- Locks one foot of an upright guard hoop to the deck of a model multirotor, so that the hoop can't lift or rattle.
- Datum: axis of an M3 screw that stands up through the deck; x points towards the hoop.
- The hoop is a 1.6 mm plate on edge, in the plane y = 0. Its foot has a notch 1.9 mm high, from 0.15 mm below the deck's face to 1.75 mm above it, open towards the screw. Its round end stops a 1.6 mm plate at x = 9.2.
- Below the notch, the foot's toe reaches back to x = 6.2.
- The clip goes in along the deck, after the hoop and before the screw, which is then put in from below.
- A nut or standoff, 5.5 mm across flats, clamps down on it.
- Someone may lift the 900 g craft by one foot of a hoop: 9 N upwards.
- 12,000 a year.

The notch sets the thickness: 1.6 mm FR4 slides into 1.9 mm. The clip is routed from the panel as a small tapered fork, 8 mm wide round the screw and 6 mm near its tip.

The fork's 1.9 mm slot straddles the hoop. The solid web behind it enters the notch and covers the toe, so a pull on the hoop pushes up against the web. At 9 N, about 5 mm from the nut's edge, that is 45 N mm, a stress of some 14 MPa.

The screw hole is a slot with 1 mm of travel. The clip can be pushed home against the foot before the nut is tightened, which takes out the rattle. The prongs' inner corners are rounded by 0.7 mm to lead them on.

CAD program (CadQuery, mm):

```python
"""Hoop clip. Its fork straddles a hoop's foot and the web behind it enters the notch, so the foot can't leave the deck."""

import math
import cadquery as cq

PLATE = 1.6
PLAY = 0.15  # on each side of a plate on edge, which may be 10% over, in a slot that is routed 0.1 under
SLOT = PLATE + 2 * PLAY
M3_HOLE = 3.2
BOARD_SQUARE = 45  # standard flight board pattern: M3 on a 45 mm square
BOARD_R = BOARD_SQUARE / math.sqrt(2)
HOOP_CATCH_R = 41  # from the centre of that square to where the clip's fork and the foot's notch end
CATCH_BITE = math.sqrt(SLOT**2 - PLATE**2) / 2  # how far a plate's corners enter the round end of a slot
CLIP_EYE_R, CLIP_TIP_R, CLIP_LEAD_R, CLIP_LENGTH = 4, 3, 0.7, 12
CLIP_TRAVEL = 1  # the clip is pushed home before its nut is tightened, so the hoop doesn't rattle


def turned(angle, x, y=0):
    """The point (x, y) turned about the origin, which is the screw's axis."""
    a = math.radians(angle)
    return x * math.cos(a) - y * math.sin(a), x * math.sin(a) + y * math.cos(a)


taper = math.degrees(math.acos((CLIP_EYE_R - CLIP_TIP_R) / CLIP_LENGTH))
(x0, y0), (x1, y1) = turned(taper, CLIP_EYE_R), turned(taper, CLIP_TIP_R)
x1 += CLIP_LENGTH
clip = (
    cq.Workplane("XY")
    .moveTo(x0, y0)
    .threePointArc((-CLIP_EYE_R, 0), (x0, -y0))
    .lineTo(x1, -y1)
    .threePointArc((CLIP_LENGTH + CLIP_TIP_R, 0), (x1, y1))
    .close()
    .moveTo(0, 0)
    .slot2D(CLIP_TRAVEL + M3_HOLE, M3_HOLE)
    .extrude(PLATE)
)
fork = (
    cq.Workplane("XY")
    .moveTo(HOOP_CATCH_R + CATCH_BITE - BOARD_R + CLIP_LENGTH / 2, 0)
    .slot2D(CLIP_LENGTH + SLOT, SLOT)
    .extrude(PLATE)
)
clip = clip.cut(fork).edges("|Z").edges(">X").fillet(CLIP_LEAD_R)

result = clip
```
